This link joins the shoulder drive of a powered lifting suit to its elbow drive, 270 mm away. Each drive has a 92 mm spigot, twelve M4 screws on a 100 mm circle, starting 15° off the line between the axes, and a 4 mm dowel on that circle, at 180° for the shoulder and 0° for the elbow. Pressed-in 12 mm stop pins stand at 60 mm radius: at -58° and 84° round the shoulder, and at -157° and 149° round the elbow. From the shoulder axis, x toward the elbow, a gas spring's M6 screw sits at (52, -64), a cable junction's M4 screws at (112, -22) and (112, 6), and a cover's at (190, -26). A 245 N load acts 678 mm from the shoulder axis, in the link's plane or up to 80° out of it. Make 20 a year, for left and right arms.

The load out of the plane decides this part, since it bends a flat link across its thickness. I take 15 mm 7075-T6 plate. Beside the windows some 1,400 to 1,500 mm³ of section modulus remains, so the load gives about 100 MPa, a fifth of yield. At 10 mm it would be 225 MPa, with 3.4 times the bend.

The outline and both windows are water-jet cut, since a laser would leave fine cracks in the edges of 7075, and this link is bent at every lift. The two 92 mm seats are then bored, and the dowel and pin holes reamed, because they place the drives and the stops.

Every hole goes straight through, so the same plate serves the other arm, with the drives on its other face. The M4 threads have the full 15 mm.

Round the elbow the plate is 120 mm across, which leaves 8 mm outside the screws. Small ears of 11 mm radius carry the stop pins and one of 12 mm the spring. The windows take weight out of the shoulder end and the shank, with 7 mm corners to ease the stress.

The part in FreeCAD (millimetres):

```python
"""Upper arm."""

import math
import FreeCAD as App
import Part
from FreeCAD import Vector

RANGES = {"shoulder lift": (-15, 135), "elbow": (0, 118)}
CLEAR = {3: 3.4, 4: 4.5, 5: 5.5, 6: 6.6, 8: 9}
EDGE = 0.4  # lead-in chamfer of turned pieces
REAM = 0.03  # a dowel's hole is reamed so much under its size to grip, or over it to slide
PLATE = 15  # link plates
DRIVE_D, SPIGOT_D = 116, 92
BUFFER_R = 60
BUFFER_D = 22
BUFFER_PIN = 12
BUFFER_EAR = 11
OVERRUN = {"shoulder lift": 1.5, "elbow": 2.5}  # from a range's end to its buffer
JUNCTION_BOLTS = [(0, -14), (0, 14)]
Z_AXIS = Vector(0, 0, 1)


def polar(radius, angle):
    return radius * math.cos(math.radians(angle)), radius * math.sin(math.radians(angle))


def circle_of(pcd, count, first=0):
    return [polar(pcd / 2, first + 360 / count * k) for k in range(count)]


CASE_BOLTS = circle_of(100, 12, 15)
CASE_DOWEL = polar(50, 180)
CASE_DOWEL_D = 4
SHOULDER_HIGH, SHOULDER_WIDE = 40, 42
BUSH_FLANGE = 2
SHOULDER_STACK = SHOULDER_HIGH + 2 * BUSH_FLANGE
BACK_X = 126
BEAM_T = 20
ARM_Y = 400  # the arms hang outside the hip drives and the valve covers
SHOULDER_PIVOT = (ARM_Y, 320)
SHOULDER_AT = (83, 240)
LINK_LOW = -32
UPPER_ARM_L = 270
SHOULDER_BOX = [(-62, -26), (-26, -62), (92, -62), (120, -44), (120, 24), (95, 62), (-26, 62), (-62, 26)]
UPPER_ARM_SHANK = [(100, -44), (UPPER_ARM_L - 20, -40), (UPPER_ARM_L - 20, 22), (100, 22)]
ARM_JUNCTION = (112, -8)
FOREARM_HALF_WIDTH = 18
UPPER_ARM_WINDOWS = [[(68, -40), (100, -30), (100, 10), (86, 42), (58, 44), (70, 14)], [(124, -24), (180, -22), (180, 2), (124, 2)]]
LEVER_ANGLE = -135
LEVER_W = 18
SPRING_ANCHOR = (52, -64)
PIVOT_X = BACK_X + BEAM_T + SHOULDER_STACK / 2  # middle of the blocks behind the beams
CARRIER_PAD = (SHOULDER_AT[1] - (SHOULDER_PIVOT[1] + LINK_LOW - SHOULDER_STACK / 2), SHOULDER_AT[0] - PIVOT_X)


def corner(before, at, after, radius):
    """Start, middle and end of the arc that rounds a corner."""
    a, b = (before - at).normalize(), (after - at).normalize()
    half, inward = a.getAngle(b) / 2, (a + b).normalize()
    return at + a * (radius / math.tan(half)), at + inward * (radius / math.sin(half) - radius), at + b * (radius / math.tan(half))


def outline(points, radius=0):
    """A flat face through points (x, y), its corners rounded."""
    spots = [Vector(*p) for p in points]
    if not radius:
        return Part.Face(Part.makePolygon(spots + spots[:1]))
    corners = [corner(spots[k - 1], p, spots[(k + 1) % len(spots)], radius) for k, p in enumerate(spots)]
    edges = []
    for (a, middle, b), following in zip(corners, corners[1:] + corners[:1]):
        edges.append(Part.Arc(a, middle, b).toShape())
        edges.append(Part.LineSegment(b, following[0]).toShape())
    return Part.Face(Part.Wire(edges))


def inset(points, by):
    """The corners of a polygon whose sides have moved inward."""
    spots = [Vector(*p) for p in points]
    sides = list(zip(spots, spots[1:] + spots[:1]))
    turn = math.copysign(1, sum(a.cross(b).z for a, b in sides))
    normals = [Vector(0, 0, turn).cross(b - a).normalize() for a, b in sides]
    moved = [p + (normals[k - 1] + n) * (by / (1 + normals[k - 1].dot(n))) for k, (p, n) in enumerate(zip(spots, normals))]
    return [(p.x, p.y) for p in moved]


def plate(face):
    return face.extrude(Vector(0, 0, PLATE))


def rod(d, point):
    return Part.makeCylinder(d / 2, PLATE, Vector(*point))


def seat(d, z0, z1):
    """A bore with a lead-in at both ends."""
    r = d / 2
    points = [(0, z0), (r + EDGE, z0), (r, z0 + EDGE), (r, z1 - EDGE), (r + EDGE, z1), (0, z1), (0, z0)]
    return Part.Face(Part.makePolygon([Vector(x, 0, z) for x, z in points])).revolve(Vector(0, 0, 0), Z_AXIS, 360)


def buffer_at(axis, direction, half_width, way):
    """Where a buffer stands that a shank of this half width, pointing in this direction, meets just past its range."""
    return polar(BUFFER_R, direction + way * (OVERRUN[axis] + math.degrees(math.asin((half_width + BUFFER_D / 2) / BUFFER_R))))


CARRIER_WAY = math.degrees(math.atan2(CARRIER_PAD[1], CARRIER_PAD[0]))
BUFFERS = {
    "shoulder lift": [buffer_at("shoulder lift", CARRIER_WAY - a, SHOULDER_WIDE / 2, way) for a, way in zip(RANGES["shoulder lift"], (1, -1))],
    "elbow": [buffer_at("elbow", LEVER_ANGLE + RANGES["elbow"][0], LEVER_W / 2, -1), buffer_at("elbow", RANGES["elbow"][1], FOREARM_HALF_WIDTH, 1)],
}
DRIVE_TURN = {"shoulder lift": 0, "elbow": 180}  # of each drive on its plate, so that its plugs face the loom
CLOCKING = {axis: App.Rotation(Z_AXIS, turn).multVec(Vector(*CASE_DOWEL)) for axis, turn in DRIVE_TURN.items()}


def drive_mount(joint):
    """Bore, tapped holes and dowel holes of a plate that carries a drive's housing and its two buffers."""
    holes = ((4, CASE_BOLTS), (BUFFER_PIN - REAM, BUFFERS[joint]), (CASE_DOWEL_D + REAM, [CLOCKING[joint]]))
    return [seat(SPIGOT_D, 0, PLATE)] + [rod(d, point) for d, points in holes for point in points]


ARM_JUNCTION_BOLTS = [(ARM_JUNCTION[0] + x, ARM_JUNCTION[1] + y) for x, y in JUNCTION_BOLTS]
UPPER_ARM_COVER_BOLT = (190, -26)
ARM_BUFFERS = BUFFERS["shoulder lift"] + [(UPPER_ARM_L + x, y) for x, y in BUFFERS["elbow"]]

# the seams of the elbow's disc and the spring's boss are turned into the plate
elbow_disc = rod(DRIVE_D + 4, (UPPER_ARM_L, 0)).rotated(Vector(UPPER_ARM_L, 0, 0), Z_AXIS, 180)
spring_boss = rod(24, SPRING_ANCHOR).rotated(Vector(*SPRING_ANCHOR), Z_AXIS, 90)
ears = [rod(2 * BUFFER_EAR, point) for point in ARM_BUFFERS]

part = plate(outline(inset(SHOULDER_BOX, 1), 10))
part = part.multiFuse([plate(outline(inset(UPPER_ARM_SHANK, 1))), elbow_disc, spring_boss] + ears).removeSplitter()
part = part.cut([plate(outline(window, 7)) for window in UPPER_ARM_WINDOWS])

part = part.cut(drive_mount("shoulder lift"))
part = part.cut([tool.translated(Vector(UPPER_ARM_L, 0, 0)) for tool in drive_mount("elbow")])
part = part.cut([rod(6, SPRING_ANCHOR), rod(4, UPPER_ARM_COVER_BOLT)] + [rod(CLEAR[4], point) for point in ARM_JUNCTION_BOLTS])

result = part
Part.show(result)
```
